Outdoor instrument, IP67, hosed down. We need the screw-on front that holds its window. Measure from the housing's shoulder, forward.

- Housing: shoulder 102 mm across; O-ring 92 x 2 in a groove 93.8 mm across, from 1.2 to 3.8 mm, between plain lands of 96.8 mm; outside thread M96 x 1.5 from 7.5 to 14 mm.
- Display behind the window: up to 93 mm across and 18.2 mm forward. Four hooks round it, within 86 mm across, reach 19.7 mm. What must be seen lies within a 72 mm circle.
- Window: glass, 90 x 5 mm, with an O-ring 90 x 2 round its edge and a foam gasket on each face, 1 mm thick when squeezed.
- Window's retainer: a sprung ring 0.8 mm thick, 91.4 mm across.

Operators take the front off by hand to reach the keys; a bar may be needed if it sticks. Surroundings: -30 to 50 °C. Plan for 3,000 a year.

Grip, window frame and thread come in one die casting in aluminium A380, machined inside and powder coated outside.

The mouth opens at 98.2 mm and narrows to 97 mm, so it leads the O-ring in and then squeezes it by 19%. The thread starts behind that, at 5.5 mm, and never touches the seal. The cover stops on the shoulder, so the squeeze does not depend on how hard it is turned.

Past the thread the bore is 96.4 mm to 18.5 mm deep, which clears the display. Then a 90.2 mm seat holds the glass against a lip at 28 mm. A groove of 93.2 mm squeezes the window's O-ring by 20%, and a 0.9 mm groove takes the retainer. The lip opens to 77 mm, enough to show the 72 mm circle.

Outside, 36 shallow flutes give grip, and four notches 2.5 mm deep in the front take a bar.

The model, in CadQuery:

```python
"""Cover."""

from math import degrees, radians, tan
import cadquery as cq

NARROW_GROOVE_W = 2.6
COVER_THREAD = 96
LAND_H = 1.2
COVER_H, COVER_RIM_R, COVER_RIM_H, COVER_R, COVER_FRONT_R, WINDOW_D, BEZEL_D = 32.5, 53, 3, 52, 51, 77, 86
FLUTES, FLUTE_R, FLUTE_DEPTH, NOTCH_ANGLES, NOTCH_W, NOTCH_DEPTH = 36, 10, 0.6, (45, 135, 225, 315), 11, 2.5
SEAL_BORE, SEAL_L, COVER_THREAD_Z, COVER_ROOM_Z, LIP_Z = 97, 5.5, 15.5, 18.5, 28  # the O-ring is squeezed 19%
COVER_MOUTH_D, COVER_RELIEF_D, LIP_T = 98.2, 96.4, 1.2
GLASS_T = 5
GLASS_BORE = 90.2
GASKET_SET = 1
GLASS_GROOVE_D = 93.2
RING_D = 91.4
RING_T = 0.8
RING_GROOVE_W = 0.9
GLASS_Z = LIP_Z - GASKET_SET - GLASS_T
RING_Z, GLASS_SEAL_Z = GLASS_Z - GASKET_SET - RING_T, GLASS_Z + GLASS_T / 2


def profile(*points):
    """A closed outline of (radius, height) points in the XZ plane."""
    return cq.Workplane("XZ").polyline(points).close()


def cover_outside():
    """The cover's skin as cast: rim, fluted skirt, bezel, and notches for a bar."""
    lean = degrees((COVER_R - COVER_FRONT_R) / (COVER_H - COVER_RIM_H))
    skin = (
        profile((0, 0), (COVER_RIM_R, 0), (COVER_RIM_R - 0.2, COVER_RIM_H), (COVER_R, COVER_RIM_H + 0.5), (COVER_FRONT_R, COVER_H),
                (BEZEL_D / 2, COVER_H), (WINDOW_D / 2, LIP_Z + LIP_T), (0, LIP_Z + LIP_T))
        .revolve(360, (0, 0, 0), (0, 1, 0))
        .edges(">Z").edges(cq.selectors.RadiusNthSelector(-1)).fillet(2)
    )

    flute = (
        cq.Workplane("XY").circle(FLUTE_R).extrude(COVER_H)
        .rotate((0, 0, 0), (0, 1, 0), -lean)
        .translate((0, 0, COVER_RIM_H + 2))
        .val()
    )
    flutes = (
        cq.Workplane("XY")
        .polarArray(COVER_R + FLUTE_R - FLUTE_DEPTH, 0, 360, FLUTES)
        .eachpoint(lambda loc: flute.moved(loc))
    )
    skin = skin.cut(flutes)

    floor, top = COVER_H - NOTCH_DEPTH, COVER_H + 1
    half_top = (NOTCH_W + 4) / 2
    half_floor = half_top - (top - floor) / tan(radians(60))
    notch = (
        cq.Workplane("YZ")
        .polyline([(-half_floor, floor), (half_floor, floor), (half_top, top), (-half_top, top)]).close()
        .extrude(COVER_RIM_R)
        .edges("|X").edges("<Z").fillet(1)
    )
    for angle in NOTCH_ANGLES:
        skin = skin.cut(notch.rotate((0, 0, 0), (0, 0, 1), angle))
    return skin


seal, thread, relief, seat = SEAL_BORE / 2, COVER_THREAD / 2, COVER_RELIEF_D / 2, GLASS_BORE / 2
cavity = profile(
    (0, 0), (COVER_MOUTH_D / 2, 0), (seal, LAND_H), (seal, SEAL_L), (thread, SEAL_L), (thread, COVER_THREAD_Z), (relief, COVER_THREAD_Z),
    (relief, COVER_ROOM_Z), (seat, COVER_ROOM_Z), (seat, LIP_Z), (0, LIP_Z)
).revolve(360, (0, 0, 0), (0, 1, 0))
ring_groove = cq.Workplane("XY", origin=(0, 0, RING_Z)).circle(RING_D / 2).extrude(RING_GROOVE_W)
glass_groove = (
    cq.Workplane("XY", origin=(0, 0, GLASS_SEAL_Z - NARROW_GROOVE_W / 2))
    .circle(GLASS_GROOVE_D / 2).extrude(NARROW_GROOVE_W)
)
window = cq.Workplane("XY").circle(WINDOW_D / 2).extrude(COVER_H)

cover = cover_outside().cut(cavity).cut(ring_groove).cut(glass_groove).cut(window)

result = cover
```
